The upper half of a patrol robot's mast needs a core that carries the pan-and-tilt head, so that the cameras keep their aim with the covers off. The datum is the underside of its aluminium foot flange. The head's aluminium motor plate has its underside 341 mm above that. Two cover brackets grip the core about 150 and 205 mm up. Flange and brackets are bored to suit the core. A slip ring of 22 mm diameter hangs 36 mm down inside from the motor plate, and three 5 mm cables rise to it. Screw heads round the foot leave 91 mm of free diameter. A person may pull with 75 N at the mast's top, 634 mm above the datum. Indoors, 100 a year.

Cables and slip ring ask for a hollow core, and a pull from any side asks for a round one. Aluminium 6061-T6 tube of 50.8 × 3 mm gives both, and welds to the aluminium plates.

The 44.8 mm bore takes the 22 mm slip ring with more than 11 mm all round for bending the cables. Outside, 20 mm remain to the screw heads for the weld.

The pull makes 75 N × 634 mm = 47.5 N m at the foot. On 5,086 mm³ that is 9 MPa, and the tube's top moves by about 0.25 mm. Stiffness is what the wall buys.

It is sawn square to 340.3 mm. It starts 1 mm above the flange's underside, so the weld there can't stand proud of the joint face, and its upper end butts against the motor plate.

The part in OpenSCAD (millimetres):

```openscad
// Upper spine. z = 0 is the tube's lower end, 1 mm above the underside of the foot flange.

$fn = 96;

THIN = 1.9;
THICK = 4.76;
RING_Z = 947;
COLUMN_TOP = 1335;
SPINE_D = 50.8;
SPINE_WALL = 3;
STANDOFF_L = 40;
MOTOR_PLATE_TOP = COLUMN_TOP - STANDOFF_L;
eps = 0.01;

module ring(outer, bore, length) {
    difference() {
        cylinder(d = outer, h = length);
        translate([0, 0, -eps])
            cylinder(d = bore, h = length + 2 * eps);
    }
}

UPPER_SPINE_Z = RING_Z + THIN;

module upper_spine() {
    ring(SPINE_D, SPINE_D - 2 * SPINE_WALL, MOTOR_PLATE_TOP - THICK - UPPER_SPINE_Z - 1);
}

upper_spine();
```
